Design the rear half of a small tilting camera case for a toy quadcopter, one per aircraft, 100,000 a year. The tilt axis is x, y is up, z is forward, and the seam is z = 0.

The front half is 32 x 26 mm at the seam, with 3 mm corners. Two of its bosses, 3.2 mm across, reach 1.0 mm behind the seam at (12.7, -9.7) and (-12.7, 9.7). They take 1.4 x 5 screws from your side. The module's board, 28 x 22 mm, has its rear face at z 2.5 and parts on it back to z -1. Knocks must not push it out of the front half. A thin aerial wire leaves at (10.5, -2). The module's lead, three 0.8 mm wires side by side, leaves along the tilt axis through the collar.

The case turns in a fixed collar, bore 8.0 mm, from x -16.3 to -17.7. Inside the drum beyond it, two stops begin at z -4.2 and run rearward, with faces at y -3.8 and y 5.4. The camera must stop at level and at 45° down.

A bracket arm passes 16.9 mm above the axis. The finish is silver.

Besides closing the case, this half sets the ends of the tilt. A tongue, 4 mm wide and 1.2 mm thick, reaches back to z -7.5 from the journal's flange. Level, it rests on the lower stop. Tilted 45°, its tip meets the upper one.

The case is 10 mm deep in ABS with 1.1 mm walls, moulded and sprayed silver. Half of the 8 mm journal is moulded on, with a 4.6 mm bore through it.

Four ribs reach past the seam and end 0.15 mm behind the board. They catch it in a knock, yet let the case close on its seam and not on the module.

The screws sink into 3.1 mm wells and seat on 1.2 mm of plastic. Sockets of 3.35 mm take the front half's bosses. A 1.2 mm hole passes the aerial.

A hollow spine, 3 mm high, runs up the back. Its edges are rounded to 1.2 mm, so it swings past the bracket arm with about 0.5 mm to spare.

The part in build123d (millimetres):

```python
"""Camera back."""

import functools
import math
from build123d import *

WALL = 0.9
DRAFT = 0.6
CLEAR_D = 1.6
WELL_D = 3.1
BOSS_D, WELL_BOSS_D = 3.2, 4.9
SEAT = 1.2  # plastic under a head
SPIGOT = 1.0
CASE_W, CASE_H, CASE_HALF, CASE_R, CASE_WALL, CASE_END, CASE_DRAFT = 32, 26, 10, 3, 1.1, 1, 1
CASE_SCREWS, CASE_SCREW_SEAT = ((12.7, -9.7), (-12.7, 9.7)), -SPIGOT - SEAT
SPINE_AT, SPINE, SPINE_H = (-2.5, 2), (4.8, 18), 3
AERIAL_HOLE, AERIAL_HOLE_D = (10.5, -2), 1.2
MODULE_Z = 2.5
MODULE_RIBS = (-7, 7)
MODULE_PLAY = 0.15  # behind its board, so that the case closes on its seam
JOURNAL_D, JOURNAL_BORE, FLANGE_D, FLANGE_X, FLANGE_T = 8, 4.6, 10.4, -17.9, 1.2
TONGUE_Y = -1.8
TONGUE_W = 4
TONGUE_ROOT = 3
TONGUE_L = 7.5


def drafted(sketch, z0, z1, draft=DRAFT, mode=Mode.ADD):
    """Extrudes the sketch from z0 to z1, narrowing by the draft on its way."""
    extrude(sketch.moved(Pos(0, 0, z0)), abs(z1 - z0), dir=(0, 0, math.copysign(1, z1 - z0)), taper=draft, mode=mode)


def peg(at, d, z0, z1, draft=DRAFT, mode=Mode.ADD):
    """A round boss, d across at z0."""
    end = d - 2 * abs(z1 - z0) * math.tan(math.radians(draft))
    with Locations((*at, (z0 + z1) / 2)):
        if draft:
            Cone(*((d / 2, end / 2) if z1 > z0 else (end / 2, d / 2)), abs(z1 - z0), mode=mode)
        else:
            Cylinder(d / 2, abs(z1 - z0), mode=mode)


def pad(at, size, z0, z1, draft=DRAFT, mode=Mode.ADD):
    """A rectangular boss or rib of that size at z0."""
    with BuildSketch() as plan:
        with Locations(at):
            Rectangle(*size)
    drafted(plan.sketch, z0, z1, draft, mode)


bore = functools.partial(peg, mode=Mode.SUBTRACT)
pocket = functools.partial(pad, mode=Mode.SUBTRACT)


def turned(profile, axis=Axis.Z, plane=Plane.XZ, mode=Mode.ADD):
    """Revolves a polygon."""
    with BuildSketch(plane) as section:
        Polygon(*profile, align=None)
    revolve(section.sketch, axis, mode=mode)


def grown(size, by):
    return size[0] + 2 * by, size[1] + 2 * by


def case_half(way):
    """The hollow half of the case on that side of its seam, with half of the journal on which it tilts."""
    with BuildPart() as journal:
        inside = WALL / 2 - CASE_W / 2
        turned([(inside, 0), (inside, JOURNAL_D / 2), (FLANGE_X, JOURNAL_D / 2), (FLANGE_X, FLANGE_D / 2), (FLANGE_X - FLANGE_T, FLANGE_D / 2), (FLANGE_X - FLANGE_T, 0)], Axis.X, Plane.XY)
        split(bisect_by=Plane.XY, keep=Keep.TOP if way > 0 else Keep.BOTTOM)
    with BuildSketch() as outer:
        RectangleRounded(CASE_W, CASE_H, CASE_R)
    with BuildSketch() as inner:
        RectangleRounded(CASE_W - 2 * CASE_WALL, CASE_H - 2 * CASE_WALL, CASE_R - CASE_WALL)
    with BuildPart() as half:
        drafted(outer.sketch, 0, way * CASE_HALF, CASE_DRAFT)
        fillet(half.faces().sort_by(Axis.Z)[-1 if way > 0 else 0].edges(), 0.5)
        drafted(inner.sketch, 0, way * (CASE_HALF - CASE_END), CASE_DRAFT, Mode.SUBTRACT)
        add(journal.part)
        with Locations((FLANGE_X, 0)):
            Cylinder(JOURNAL_BORE / 2, 8, rotation=(0, 90, 0), mode=Mode.SUBTRACT)
    return half.part


def module_ribs(z0, z1):
    """Four ribs on the long walls, which carry those that catch the camera module."""
    for x in MODULE_RIBS:
        for flank in (1, -1):
            pad((x, flank * (CASE_H / 2 - 1.8)), (CASE_WALL, 2.2), z0, z1, -DRAFT)


with BuildPart() as back:
    add(case_half(-1))
    pad(SPINE_AT, SPINE, -CASE_HALF, -CASE_HALF - SPINE_H, 3)
    fillet(back.faces().sort_by(Axis.Z)[0].edges(), 1.2)
    pocket(SPINE_AT, grown(SPINE, -CASE_END), CASE_END - CASE_HALF, CASE_END - CASE_HALF - SPINE_H, 3)
    module_ribs(0, WALL / 2 - CASE_HALF)
    for x in MODULE_RIBS:
        for flank in (1, -1):
            pad((x, flank * (CASE_H / 2 - 2.1)), (CASE_WALL, 1.6), 0, MODULE_Z - MODULE_PLAY)
    for at in CASE_SCREWS:
        peg(at, WELL_BOSS_D, 0, WALL / 2 - CASE_HALF, -DRAFT)
        bore(at, WELL_D, CASE_SCREW_SEAT, -CASE_HALF, -DRAFT)
        bore(at, CLEAR_D, CASE_SCREW_SEAT, 0, 0)
        bore(at, BOSS_D + 0.15, -SPIGOT, 0, -3)
    bore(AERIAL_HOLE, AERIAL_HOLE_D, -CASE_HALF, CASE_END - CASE_HALF, 0)
    pad((FLANGE_X - FLANGE_T / 2, TONGUE_Y), (FLANGE_T, TONGUE_W), -TONGUE_ROOT, -TONGUE_L)  # ends the tilt

result = back.part
```
